- Keeps a hydraulic cylinder's pin from turning or creeping out of its lever.
- The pin is of C45 steel, 21.9 mm in diameter, and its end stands 4 mm out of the lever's 8 mm side plate.
- An M6 threaded hole waits in that plate, 36 mm from the pin's centre.
- The cylinder pushes with 20 kN. If its bushes run dry, friction of about 0.15 tries to turn the pin with 33 N m.
- Room: a fixed beam plate passes 10 mm from the lever's face, and everything here, screw head included, must stay clear of it.
- The pin must come out with hand tools. With the grab shut, pin and screw lie beyond the beam plate's edge, the screw's centre by 27 mm.
- Mud and rain. Quantity: 800 a year.

At 36 mm from the pin, 33 N m becomes 917 N on the screw. That is little for an M6, and presses on the flag's hole with only 38 MPa at 4 mm thickness, so mild steel will do.

The gap to the beam plate sets the thickness. Four millimetres plus a low domed screw head of 3.3 mm leave 2.7 mm free; a 6 mm flag would leave 0.7 mm.

The shape is two circles and their tangents: 17 mm radius round the pin, for a 6 mm rim, and 10 mm round the screw. The 22.25 mm hole slips over the pin, and the flag is welded to it flush with the pin's end. C45 hardens beside a weld and may crack, so the pin is first warmed to some 200 °C. One screw, set with threadlocker, then holds the pin both ways, and pin and flag come out as one piece. It is laser-cut, and plated together with the pin.

The model, in CadQuery:

```python
"""Lever flag."""

import math
import cadquery as cq


def polar(r, angle, about=(0, 0)):
    return about[0] + r * math.cos(math.radians(angle)), about[1] + r * math.sin(math.radians(angle))


WELD_PLAY = 0.35  # on the diameter, between the pin and the flag's laser-cut hole
LEVER_PIN_D = 22
PIN_PLAY = 0.1
FLAG_T = 4
LEVER_FLAG_REACH = 36
FLAG_RIM = 6
FLAG_END_R = 10
CLEAR = {5: 5.5, 6: 6.6, 8: 9, 10: 11, 12: 13.5}


def flag_outline(d, reach):
    """Closed outline stretched round the pin's rim and the flag's rounded end."""
    r = d / 2 + FLAG_RIM
    out = math.degrees(math.acos((r - FLAG_END_R) / reach))
    return (
        cq.Workplane("XY")
        .moveTo(*polar(r, -out))
        .lineTo(*polar(FLAG_END_R, -out, (reach, 0)))
        .threePointArc((reach + FLAG_END_R, 0), polar(FLAG_END_R, out, (reach, 0)))
        .lineTo(*polar(r, out))
        .threePointArc((-r, 0), polar(r, -out))
        .close()
    )


flag = (
    flag_outline(LEVER_PIN_D, LEVER_FLAG_REACH)
    .extrude(FLAG_T)
    .faces(">Z")
    .workplane(origin=(0, 0, 0))
    .hole(LEVER_PIN_D - PIN_PLAY + WELD_PLAY)
    .pushPoints([(LEVER_FLAG_REACH, 0)])
    .hole(CLEAR[6])
)

result = flag
```
